This tray carries a hot water tank and moves with it on a 5 mm radius orbit at up to 300 rpm. Complete, the moving load is 39 kg. Keep it light, and keep heat away from the bearings below.

Datum: tray centre, x right, y back, in mm.
- Drive hub below: 47.9 spigot, four M5 at (±21.6,±21.6), screwed from above
- Two guide bearings in rubber bushes, 36 x 8, pressed in from above at (±125,-112)
- Rubber posts below: M6 at (±135,0) and (0,±135), screwed from above
- Four corner posts above: M5 from below at (±177,±169) and (±193,±153)
- Tank tabs: M5 threads at (±196,±80)

The tank stands on a flat 368 x 318 cork mat, so nothing may stand proud under it. Water at 80 °C may spill. 200 a year.

The hub and guide bores must match the cranks below, so they are machined in one set-up. That points to milling from ground 6061 tooling plate, which is already flat for the mat.

The plate is 426 x 380 x 14 mm, enough to reach outside all post screws, with its corners cut off by 23 mm. Pockets, 10 mm deep, open upward. They leave a 4 mm floor, so spills do not fall through, and take out about 1.9 kg of 6.1. The mat covers them, and the trapped air slows heat on its way to the bearings. Solid lands remain round the hub, the posts and the guide bores, with at least 8 mm of metal beside each bore.

Each guide bore is 36 mm with a 2 mm lip of 33 mm at the bottom, so a bush pressed from above stops there. Hub and post screws are countersunk to lie flush under the mat.

CAD program (FreeCAD, mm):

```python
"""Tray."""

import FreeCAD as App
import Part
from FreeCAD import Vector
from math import cos, radians, sin

CLEAR = {3: 3.4, 4: 4.5, 5: 5.5, 6: 6.6, 8: 9}
SINK = {3: 6.8, 4: 9, 5: 11.2, 6: 13.5}
MIDDLE = [(0, 0)]


def polar(r, angle):
    return r * cos(radians(angle)), r * sin(radians(angle))


def bolt_circle(d, count, start=0):
    return [polar(d / 2, start + 360 * i / count) for i in range(count)]


def grid(xs, ys):
    return [(x, y) for y in ys for x in xs]


def both(v):
    return -v, v


TAB_REACH = 12
HUB_SPIGOT = 48
HUB_BOLTS = bolt_circle(61, 4, 45)
GUIDES = grid(both(125), (-112,))
BUSH_D, BUSH_LIP, BUSH_LIP_D = 36, 2, 33  # rubber bushes of 350 N/mm take up the warm tray's growth, 0.1 mm at each guide
SOFT_POSTS = bolt_circle(270, 4)
TRAY_W = 426
TRAY_D = 380
TRAY_BEVEL = 23
TRAY_T = 14
FRAME_W = 408
FRAME_D = 360
POST_HOLES = [(27, 11), (11, 27)]
POST_BOLTS = [p for u, v in POST_HOLES for p in grid(both(FRAME_W / 2 - u), both(FRAME_D / 2 - v))]
TANK_W = 368
TANK_TABS = grid(both(TANK_W / 2 + TAB_REACH), both(80))


def bore(shape, d, start, end, at=MIDDLE):
    return shape.cut([Part.makeCylinder(d / 2, end - start, Vector(x, y, start)) for x, y in at])


def sunk(shape, d, depth, level, at):
    """Clearance holes, countersunk for ISO 10642."""
    shape = bore(shape, CLEAR[d], level - depth, level, at)
    h = (SINK[d] - CLEAR[d]) / 2
    return shape.cut([Part.makeCone(CLEAR[d] / 2, SINK[d] / 2, h, Vector(x, y, level - h)) for x, y in at])


def octagon(w, d, bevel):
    x, y = w / 2, d / 2
    points = [(x, y - bevel), (x - bevel, y), (bevel - x, y), (-x, y - bevel),
              (-x, bevel - y), (bevel - x, -y), (x - bevel, -y), (x, bevel - y)]
    return Part.Face(Part.makePolygon([Vector(u, v, 0) for u, v in points + points[:1]]))


def rounded_box(w, d, h, r, x, y, z):
    box = Part.makeBox(w, d, h, Vector(x - w / 2, y - d / 2, z))
    return box.makeFillet(r, [e for e in box.Edges if e.BoundBox.ZLength > h / 2])


TRAY_POCKET = 10
TRAY_POCKETS = {**{(x, y): (140, depth) for y, depth in ((84, 132), (-52, 68)) for x in both(106)}, (0, -82): (56, 76), (0, 82): (56, 76), **{(x, -123): (80, 54) for x in both(58)}}

tray = octagon(TRAY_W, TRAY_D, TRAY_BEVEL).extrude(Vector(0, 0, TRAY_T))
tray = bore(tray, HUB_SPIGOT, 0, TRAY_T)
tray = bore(tray, BUSH_D, BUSH_LIP, TRAY_T, GUIDES)
rims = [e for e in tray.Edges if isinstance(e.Curve, Part.Circle)
        and min(abs(e.CenterOfMass.z), abs(e.CenterOfMass.z - TRAY_T)) < 0.01]
tray = tray.makeChamfer(0.6, rims)
tray = bore(tray, BUSH_LIP_D, 0, BUSH_LIP, GUIDES)
tray = sunk(tray, 5, TRAY_T, TRAY_T, HUB_BOLTS)
tray = sunk(tray, 6, TRAY_T, TRAY_T, SOFT_POSTS)
tray = bore(tray, CLEAR[5], 0, TRAY_T, POST_BOLTS)
tray = bore(tray, 5, 0, TRAY_T, TANK_TABS)
# lighten the tray and keep the bath's heat off it
pockets = [rounded_box(w, d, TRAY_POCKET, 12, x, y, TRAY_T - TRAY_POCKET) for (x, y), (w, d) in TRAY_POCKETS.items()]
tray = tray.cut(pockets[0].multiFuse(pockets[1:]).removeSplitter())

result = tray.removeSplitter()
Part.show(result)
```
